A glazed lift door needs its two horizontal members, top and bottom. One piece for both places would suit us; that makes 24 a year.

The uprights are steel tube, 34.9 mm wide and 19.05 deep, with 920 mm between them. Measure from the door's middle.

- The 4 mm pane lies on the inner face. Its 4.8 mm tapping screws stand at ±115 and ±345.
- At the top, two M10 rope ends enter from above at ±431 and reach 12 mm in. They are held by pads with M10 threads, 9.5 mm thick and welded on top of the rail. Each rope pulls with about 52 N.
- At the bottom, a handle sits on the outer face. It has M5 threads at ±60, and its screws must go in from the inner side.

The door moves at 0.5 m/s in damp, dusty air.

The loads are small, so matching the uprights matters more than strength. I use the same tube, 34.925 x 19.05 x 1.5 mm, sawn square to 920.15 and welded between them. The faces then lie level for the glazing.

Each rail gets every hole, whether it ends up at the top or the bottom; one drilling jig serves both.

- Two 11 mm holes in the narrow upper face let the rope ends in. With the same face up in the bottom rail, they would stay open and let water stand up to 11 mm deep, where the powder doesn't reach. So I have that rail turned end for end before it is welded; its other holes are on the midline and still fit. The rope holes then lie underneath, where the door's self-adhesive sensing edge covers them.
- For the handle, a 9.5 mm hole in the inner wall lets an M5 head through, and a 5.5 mm hole in the outer wall stops it. The screw then clamps one wall and cannot crush the tube. Once the handle is on, a plastic plug shuts each 9.5 mm hole, since water that got in there couldn't drain past the sensing edge.
- Four 3.8 mm pilot holes take the pane's screws, which cut their own thread in the wall.

The rope pulls only 29 mm from the upright, so bending is negligible. Powder coating protects the frame.

CAD program (build123d, mm):

```python
"""Door rail. It lies along Z with its middle at the origin; +Y is the door's inner side, and the rope ends come in from +X. The door's bottom rail is welded in with +X down."""

from collections import namedtuple
from build123d import *

CLEAR = {3: 3.4, 4: 4.5, 5: 5.5, 6: 6.6, 8: 9, 10: 11, 12: 13.5, 16: 17.5}
HEAD = {3: 5.5, 4: 7, 5: 8.5, 6: 10, 8: 13, 10: 16, 12: 18, 16: 24}  # ISO 4762
Tube = namedtuple("Tube", "w h wall corner", defaults=[0])  # the corner's radius is 1.5 walls unless it is given
POST = Tube(50.8, 50.8, 6.35, 7)
FRAME = Tube(34.925, 19.05, 1.5)
PANE_PILOT = 3.8
RAIL_SCREW_COUNT = {"Front": 1, "Right": 3, "Rear": 2, "Gate": 2, "Left rear": 2, "Left front": 4, "Door": 4, "Roof": 3}  # along a pane's upper and lower edge
SIDE, DEPTH, PORTAL = 975, 2400, 525  # to the posts' middles
RIGHT_POST, LEFT_POST = 1200, 1660
GUARD_HIGH = 2300
FRAME_LOW = 112
GATE_PLAY = 6
ROOF_DEEP = 1200
ROPE_PULLEY = 94
DOOR_WIDE = 990
DOOR_HIGH = 775
HANDLE_SCREWS = 120
DOWN = (Align.CENTER, Align.CENTER, Align.MAX)
CUT = Mode.SUBTRACT
TURNS = {"+Z": (0, 0, 0), "-Z": (180, 0, 0), "+Y": (-90, 0, 0), "-Y": (90, 0, 0), "+X": (0, 90, 0), "-X": (0, -90, 0)}
HERE = Location()


def facing(way, x=0, y=0, z=0):
    """A place whose Z axis points that way."""
    return Pos(x, y, z) * Rot(*TURNS[way])


def holes(places, d, depth, over=0):
    """Holes that go down from each place."""
    with Locations(*[place * Pos(0, 0, over) for place in places]):
        Cylinder(d / 2, depth + over, align=DOWN, mode=CUT)


def sunk(places, m, grip, over):
    """Counterbored holes for cap screws whose heads bear at the places."""
    holes(places, CLEAR[m], grip)
    holes(places, HEAD[m] + 1, 0, over)


def slab(sketch, z0, z1, at=HERE, mode=Mode.ADD):
    """A sketch, extruded between two heights of a place."""
    add(Solid.extrude((at * Pos(0, 0, z0)) * sketch.face(), Plane(at).z_dir * (z1 - z0)), mode=mode)


def outline(points, r=0):
    with BuildSketch(mode=Mode.PRIVATE) as sketch:
        Polygon(*points, align=None)
        if r:
            fillet(sketch.vertices(), r)
    return sketch.sketch


def oblong(a, b, r=0):
    return outline([(-a / 2, -b / 2), (a / 2, -b / 2), (a / 2, b / 2), (-a / 2, b / 2)], r)


def corner(size):
    return size.corner or 1.5 * size.wall


def tube(size, z0, z1):
    """A length of hollow section along Z."""
    slab(oblong(size.w, size.h, corner(size)), z0, z1)
    slab(oblong(size.w - 2 * size.wall, size.h - 2 * size.wall, corner(size) - size.wall), z0, z1, mode=CUT)


def on_side(side, y, points):
    """Places on a face that looks to +Y (1) or -Y (-1), from points in XZ."""
    return [facing("+Y" if side > 0 else "-Y", x, side * y, z) for x, z in points]


HALF = POST.w / 2
FRAME_HIGH = GUARD_HIGH - FRAME_LOW
BAYS = {"Front": SIDE - PORTAL, "Right": RIGHT_POST, "Rear": SIDE, "Left rear": DEPTH - LEFT_POST, "Left front": LEFT_POST, "Gate": SIDE - 2 * GATE_PLAY}  # from post to post
ROPE_OUT = PORTAL - ROPE_PULLEY


def around(turn, z, across=0, out=HALF):
    """A place on a face of a tube, out from its middle; turn 0 is the face that looks to +X."""
    return Rot(0, 0, turn) * facing("+X", out, across, z)


def along_rail(name, long):
    count = RAIL_SCREW_COUNT[name]
    return [long * ((k + 0.5) / count - 0.5) for k in range(count)]


def pilots(stations, side=1):
    """For the panes' screws, along a frame's tube."""
    holes(on_side(side, FRAME.h / 2, [(0, z) for z in stations]), PANE_PILOT, FRAME.wall)


def rail_long(bay):
    return BAYS[bay] - POST.w - 2 * FRAME.w


ROOF_WIDE = 2 * SIDE + FRAME.w
OPENINGS = {bay: (rail_long(bay), FRAME_HIGH / 2 - 2 * FRAME.w) for bay in BAYS}
OPENINGS |= {"Roof": (ROOF_WIDE / 2 - 2 * FRAME.w, ROOF_DEEP - 2 * FRAME.w), "Door": (DOOR_WIDE - 2 * FRAME.w, DOOR_HIGH - 2 * FRAME.w)}
HANDLE_HOLES = [(-HANDLE_SCREWS / 2, 0), (HANDLE_SCREWS / 2, 0)]

with BuildPart() as rail:
    tube(FRAME, FRAME.w - DOOR_WIDE / 2, DOOR_WIDE / 2 - FRAME.w)
    holes([around(0, z, out=FRAME.w / 2) for z in (-ROPE_OUT, ROPE_OUT)], CLEAR[10], FRAME.wall)
    sunk(on_side(1, FRAME.wall - FRAME.h / 2, [(0, z) for z, _ in HANDLE_HOLES]), 5, FRAME.wall, FRAME.h)
    pilots(along_rail("Door", OPENINGS["Door"][0]))

result = rail.part
```
